Our wrapper tips toward its film roll when it brakes. We need a base for the two batteries that also serves as ballast: at least 30 kg, as far into the nose as it will go.

Origin: the centre of the nose's half circle on the deck's top; y toward the nose's tip. The wheel axle is at y = -260.
- The deck is 12 mm steel of 299 mm radius and may be tapped.
- Rubber buffers for the hood stand on the deck at the tip and at both sides. They leave a radius of 272 mm.
- Cable grommets reach forward to y = -102.
- The batteries, 50 kg together, cover 342 x 260 mm, centred at y = 65. A 12 mm frame round them will lie on top.

It must not shift at 2.4 m/s² of braking or over floor joints. Dry and indoors, 150 a year.

Ballast has to be dense and cheap, and its shape is a plain outline, so it is one piece of 25 mm S235 plate. Flame cutting is accurate enough for edges that touch nothing. At 150 a year a casting would need a pattern and a machined face for the same weight.

The outline follows the nose at 270 mm radius, 2 mm inside the buffers, and runs back to y = -95, just short of the grommets. That gives 166,000 mm² x 25 mm, or 32 kg. Its centre of mass lies 324 mm from the axle.

Four 11 mm holes let M10 screws through into the deck: two at the sides, at x = ±240, and two near the tip, at x = ±90. All lie outside the batteries. Braking asks about 200 N of these screws for seat and batteries together. Powder coating keeps rust off.

The model, in build123d:

```python
"""Battery seat.

Z = 0 is the deck's top, as in the brief, but here y = 0 lies over the wheel axle and the nose points to -y, with its centre at y = -260.
"""

from collections import namedtuple
from build123d import *

SIDES = (1, -1)
UP = (0, 0, 1)
DOWN = (0, 0, -1)
CLEAR = {3: 3.4, 4: 4.5, 5: 5.5, 6: 6.6, 8: 9, 10: 11, 12: 13}
NOSE_Y = -260
SEAT_R = 270
SEAT_BACK = -165
SEAT_T = 25
SEAT_SCREWS = [(s * x, y) for s in SIDES for x, y in ((240, -210), (90, -490))]
Drilled = namedtuple("Drilled", "at along d depth tap pitch sink ream blind", defaults=(0, 0, 0, 0, False))


def plain(d, points, along, depth, ream=False):
    return [Drilled(p, along, d - ream * (0.5 if d > 13 else 0.2), depth, ream=d * ream) for p in points]


def drilled_to(h):
    """Where a blind hole's drill point begins."""
    return h.depth + (3 * h.pitch or 0.5)


def at(point=(0, 0, 0), way=UP, x_dir=None):
    return Location(Plane(point, x_dir=x_dir, z_dir=way))


def profile(*points):
    """A half section (radius, height) to revolve about Z."""
    with BuildSketch(Plane.XZ) as half:
        Polygon(*points)
    return half.sketch


def hole_form(h):
    r = (h.tap or h.ream or h.d) / 2
    mouth = [(0, 0), (h.sink / 2, 0), (r, r - h.sink / 2)] if h.sink else [(0, 0), (r, 0)]
    end = drilled_to(h)
    floor = [(h.d / 2, -h.depth), (h.d / 2, -end), (0, -end - 0.3 * h.d)] if h.blind else [(0, -h.depth)]
    with BuildPart() as form:
        revolve(profile(*mouth, (r, -h.depth), *floor), Axis.Z)
    return form.part


def drill(holes):
    add([at(h.at, -Vector(h.along)) * hole_form(h) for h in holes], mode=Mode.SUBTRACT)


def nose_plan(half, back, z=0, corner=0):
    """A half round nose with straight sides that run back to y = back."""
    with BuildSketch(Plane.XY.offset(z)) as plan:
        with BuildLine():
            ThreePointArc((-half, NOSE_Y), (0, NOSE_Y - half), (half, NOSE_Y))
            Polyline((half, NOSE_Y), (half, back), (-half, back), (-half, NOSE_Y))
        make_face()
        if corner:
            fillet(plan.vertices().group_by(Axis.Y)[-1], corner)
    return plan.sketch


SEAT_HOLES = plain(CLEAR[10], [(*p, SEAT_T) for p in SEAT_SCREWS], DOWN, SEAT_T)

with BuildPart() as seat:
    with BuildSketch():
        add(nose_plan(SEAT_R, SEAT_BACK, corner=10))
    extrude(amount=SEAT_T)
    drill(SEAT_HOLES)

result = seat.part
```
